The tail of a linear stage shows a bearing block and open channels; this part covers them. Heights are from the mounting plane, depths outward from the base's end.
- Base profile: 52 wide up to 7.5, 58 wide up to 18, 35 wide up to 27.5. The cover stays within it, and may be 12 deep.
- Base threads for it: M3 at ±17, height 4.5.
- Bearing block's flange, which may shift 0.2: 47 wide at heights 9.2 to 16, 21 wide down to 2; 6.5 deep, but 5 beyond ±17.4.
- Two M3 heads on that flange, ±20.5, height 12.5, reaching 8 deep. A driver must reach them with the cover on.
- Square nuts, 5.5 mm, are slid into side slots at height 12.8 from this end.
- A clamp plate overlaps its top edge by 2 mm, just above 27.5.
- Handling knocks only; dusty hall; 1,500 a year.

Nothing loads this cover but hands, and its back is a hollow round an odd flange, so it is moulded in ABS and parted at the back face. It follows the base's profile, narrowing by 1° of draft, and is 10 mm deep.

The hollow is 48 mm wide, 0.5 mm clear of the flange on each side. Its walls are mostly 1.5 to 2 mm, and 1 mm behind the side notches. Two bosses stand in it over the lower threads. Each keeps a 3 mm floor under its screw head, in a 6.6 mm bore that hides the 5.5 mm head.

Two more 6.6 mm bores open straight into the hollow at ±20.5 mm, so the bearing block can be loosened and set with the cap in place. Notches 4 mm deep and 5.7 mm high carry the side slots through, and nuts can be added later.

The face is bowed by 2.4 mm and leans back above the ledges, with a rounded brow.

CAD program (CadQuery, mm):

```python
"""End cap. The lower two screws hold it; through the upper two holes a driver reaches the bearing block's.

x runs inward from the middle of the cap's face, and the base's end is at x = CAP_L; z is the height from the mounting plane.
"""

from math import radians, tan
import cadquery as cq

DRAFT = 1
CLEARANCE = {1.6: 1.8, 2: 2.2, 2.5: 2.9, 3: 3.4, 4: 4.5}
CAP_L = 10
BASE_W, FOOT_W, RIDGE_W = 58, 52, 35
BAND_Z, LEDGE_Z, RIDGE_Z = 7.5, 18, 27.5
LEDGE_EDGE, BASE_EDGE = 1, 0.5
SLOT_Z = 12.8
SLOT_H = 5.7
SLOT_DEPTH = 4
UPPER_SCREW, LOWER_SCREW = (20.5, 12.5), (17, 4.5)  # y and z of the screws in the base's ends
CAP_BOW, CAP_FACE_W, CAP_CORNER = 2.4, 50, (7, 28.6)
CAP_KNEE_Z, CAP_SLOPE, CAP_BROW_R, CAP_EDGE = 17, 20, 1.5, 0.5
CAP_BORE_D, CAP_FLOOR, CAP_WALL = 6.6, 3, 2
CAP_ROOM_W, CAP_ROOM_ZS, CAP_BOSS_YS = 48, (1.5, 8.8, 16.5), (12, 21.8)  # room for the bearing block's flange
SIDES = (-1, 1)


def across(x):
    """The plane square to the travel at x, facing the cap's front; its sketches are in -y and z."""
    return cq.Workplane(cq.Plane(origin=(x, 0, 0), xDir=(0, -1, 0), normal=(-1, 0, 0)))


def symmetric(half):
    """The points of a polygon from its half on the positive side, listed upward."""
    return [*half, *[(-u, v) for u, v in reversed(half)]]


def pair(y, z):
    return [(s * y, z) for s in SIDES]


def base_blocks():
    """The outside of the base from foot to ridge, as overlapping convex blocks; each is its half on +y."""
    foot, side, ridge, e = FOOT_W / 2, BASE_W / 2, RIDGE_W / 2, BASE_EDGE
    floor, slot_low, slot_high = side - SLOT_DEPTH, SLOT_Z - SLOT_H / 2, SLOT_Z + SLOT_H / 2
    return [
        [(foot - e, 0), (foot, e), (foot, BAND_Z + 1)],
        [(side - e, BAND_Z), (side, BAND_Z + e), (side, slot_low)],
        [(floor, BAND_Z - 1), (floor, slot_high + 1)],  # between the slots
        [(side, slot_high), (side, LEDGE_Z - LEDGE_EDGE), (side - LEDGE_EDGE, LEDGE_Z)],
        [(ridge + 3 * e, LEDGE_Z - 2 * e), (ridge - 2 * e, LEDGE_Z + 3 * e)],  # the bevel at the ridge's root
        [(ridge, SLOT_Z), (ridge, RIDGE_Z - e), (ridge - e, RIDGE_Z)],
    ]


def cap_face(setback):
    """What lies behind the end cap's bowed face, which leans back above the ledges."""
    side = CAP_FACE_W / 2
    flank = [CAP_CORNER, (CAP_L, BASE_W / 2 + 0.4), (2 * CAP_L, BASE_W / 2 + 0.4)]
    plan = (
        cq.Workplane("XY", origin=(setback, 0, CAP_KNEE_Z))
        .moveTo(CAP_BOW, -side)
        .threePointArc((0, 0), (CAP_BOW, side))
        .polyline([*flank, *[(x, -y) for x, y in reversed(flank)]], includeCurrent=True)
        .close()
    )
    rise = RIDGE_Z - CAP_KNEE_Z + 3
    leaning = cq.Solid.extrudeLinear(plan.val(), [], cq.Vector(rise * tan(radians(CAP_SLOPE)), 0, rise))
    return plan.extrude(-(CAP_KNEE_Z + 1)).union(leaning)


def cap_room():
    """The hollow in the back of the end cap, round the bosses of its two screws."""
    (floor, boss, ledge), (inner, outer), side, ridge = CAP_ROOM_ZS, CAP_BOSS_YS, CAP_ROOM_W / 2, RIDGE_W / 2 - CAP_WALL
    points = symmetric([(inner, floor), (inner, boss), (outer, boss), (outer, floor), (side, floor), (side, ledge), (ridge, ledge), (ridge, RIDGE_Z - CAP_WALL)])
    section = cq.Sketch().polygon([*points, points[0]]).vertices().fillet(1)
    return across(CAP_L).placeSketch(section).extrude(CAP_L, taper=DRAFT).intersect(cap_face(CAP_WALL))


side = BASE_W / 2
screws = pair(*UPPER_SCREW) + pair(*LOWER_SCREW)

cap = across(CAP_L)
for block in base_blocks():
    cap = cap.polyline(symmetric(block)).close().extrude(CAP_L + 1, taper=DRAFT)
cap = cap.intersect(cap_face(0))

# the brow, then the front edges of the ledges
cap = cap.edges(cq.selectors.BoxSelector((0, -1, RIDGE_Z - 1), (CAP_L - 1, 1, RIDGE_Z + 1))).fillet(CAP_BROW_R)
cap = cap.edges(cq.selectors.BoxSelector((0, -side, LEDGE_Z - 0.3), (CAP_L / 2, side, LEDGE_Z))).fillet(CAP_EDGE)

cap = cap.cut(cap_room())
cap = cap.cut(across(CAP_L - CAP_FLOOR).pushPoints(screws).circle(CAP_BORE_D / 2).extrude(CAP_L, taper=-DRAFT))
cap = cap.cut(across(CAP_L).pushPoints(pair(*LOWER_SCREW)).circle(CLEARANCE[3] / 2).extrude(CAP_FLOOR))

result = cap
```
